One of four feet under a traditional dining-room cabinet, in full view and stained red-brown with the rest.

- Above it is a corner block, 118 mm square and 48 mm thick, its underside 128 mm above the floor. The block has a blind hole in its middle, 25 mm across and 36 mm deep, open downward.
- Below it goes a nylon glide, 38 mm across and 3 mm thick, held by one central 3 x 16 mm wood screw.
- On an uneven floor, with an adult leaning above it, one foot may carry 1,900 N.
- If the foot catches while the cabinet is pushed, it sees 300 N sideways at the floor.
- It should look turned and stay within the block's outline.
- 240 a year.

The foot fills the 125 mm between glide and block, and it has to look turned, so it is turned: cherry, on a CNC lathe, with the grain upright.

A round tenon 24.9 mm across and 35 mm long is glued into the block's hole. The 88 mm shoulder around it carries the weight, so the glue doesn't have to. Sideways, 300 N x 128 mm on the tenon alone gives 38,400 / 1,515 = 25 N/mm², against roughly 85 for cherry in bending.

Below the shoulder, the narrowest place is the 42 mm toe. It leaves 2 mm around the glide, and 1,900 N on its 1,385 mm² is only 1.4 N/mm². From there the outline swells to about 100 mm below the shoulder, inside the block's 118.

Inner corners below the shoulder are rounded at least 1.5 mm so that the lathe tool can follow them. A 2.2 mm pilot takes the glide's screw, which would otherwise tend to split the end grain.

The model, in CadQuery:

```python
"""Foot; z = 0 is its lower end, on the glide and 3 mm above the floor."""

import math

import cadquery as cq

PILOT = {3: 2.2, 4: 3}  # drill for each wood screw
SMALL_PILOT_L = 16
FOOT_H = 125
FOOT_TENON_D, FOOT_TENON_L, FOOT_TENON_FIT = 25, 35, 0.1
FOOT_OUTLINE = [(21, 0, 0), (21, 16, 1.5), (36, 31, 12), (24, 45, 1.5), (31, 73, 100), (43, 100, 1.5), (54, 111, 11), (44, 122, 1.5), (44, FOOT_H, 0)]


def turning(outline):
    """A solid of revolution about z from rows of radius, height and rounding."""
    points = [cq.Vector(*row[:2]) for row in outline]
    profile = cq.Workplane("XZ").moveTo(0, points[0].y).lineTo(points[0].x, points[0].y)
    for before, corner, after, row in zip(points, points[1:], points[2:], outline[1:]):
        rounding = row[2]
        back = (before - corner).normalized()
        ahead = (after - corner).normalized()
        half = back.getAngle(ahead) / 2
        start = corner + back * (rounding / math.tan(half))
        end = corner + ahead * (rounding / math.tan(half))
        middle = corner + (back + ahead).normalized() * (rounding / math.sin(half) - rounding)
        profile = profile.lineTo(start.x, start.y).threePointArc((middle.x, middle.y), (end.x, end.y))
    return (
        profile.lineTo(points[-1].x, points[-1].y)
        .lineTo(0, points[-1].y)
        .close()
        .revolve(360, (0, 0, 0), (0, 1, 0))
    )


tenon = cq.Workplane("XY").circle((FOOT_TENON_D - FOOT_TENON_FIT) / 2).extrude(FOOT_H + FOOT_TENON_L)
pilot = cq.Workplane("XY").circle(PILOT[3] / 2).extrude(SMALL_PILOT_L)
foot = turning(FOOT_OUTLINE).union(tenon).cut(pilot)

result = foot
```
